Every undriven wheel of a tracked carrier turns on a fixed axle. At each end a spacer fills the gap from bearing to frame, gives the grease seal a surface to run on, and brings the load into the frame.

- 3,200 a year.
- Lengths start at the bearing side. The axle, 19.99 mm in diameter, reaches in 19 mm and stops; an M10 screw continues through and clamps the spacer on the axle's end.
- Total length 23 mm. The last 4 mm sit in a frame slot 30.4 mm wide.
- Bearing inner ring: 28.6 mm outside. Nothing may touch the bearing beyond it.
- Seal for a 30 mm shaft, lips between 4 and 9.5 mm; it is in the wheel before the spacer is pushed in.
- Up to 3.1 kN across; mud outside.

The shape is a cup. Its 20.2 mm bore slips over the axle, and its 4 mm floor, with an 11 mm hole for the screw, is what gets clamped. The floor lies exactly where the frame's slot takes hold, so the load crosses a nearly solid disc. Its broken outer edge leaves 3.5 mm to bear on the slot: 3,100 / (30 x 3.5) = 30 MPa.

The outside is 30 mm for the seal. C45 is turned from bar, then hardened and ground there, because grit under a lip soon cuts a groove in soft steel.

The nose tapers from 27.3 to 30 mm over 3 mm. It opens the lips without folding them and ends before their running track begins. The small end also stays inside the bearing's inner ring. Edges are broken by 0.5 mm.

CAD program (OpenSCAD, mm):

```openscad
// Axle spacer. A cup on the axle's end, with its nose at z = 0: it keeps the bearing in, and the seal runs on it.

$fn = 96;

CLEAR_10 = 11;
SPACER_OD = 30;
SPACER_ID = 20.2;
SPACER_L = 23;
SPACER_FLOOR = 4;
SPACER_EDGE = 0.5;
SPACER_NOSE = [27.3, 3];  // diameter and length of the taper that opens the seal's lips

r = SPACER_OD / 2;
bore = SPACER_ID / 2;
hole = CLEAR_10 / 2;
floor_z = SPACER_L - SPACER_FLOOR;
edge = SPACER_EDGE;

module section() {
    polygon(concat(
        [
            [bore + edge, 0],
            [SPACER_NOSE[0] / 2, 0],
            [r, SPACER_NOSE[1]],
            [r, SPACER_L - edge],
            [r - edge, SPACER_L],
            [hole, SPACER_L],
            [hole, floor_z]
        ],
        // fillet between the floor and the bore
        [for (i = [0 : 12]) let (a = 90 - i * 7.5)
            [bore - edge + edge * cos(a), floor_z - edge + edge * sin(a)]],
        [[bore, edge]]
    ));
}

rotate_extrude() section();
```
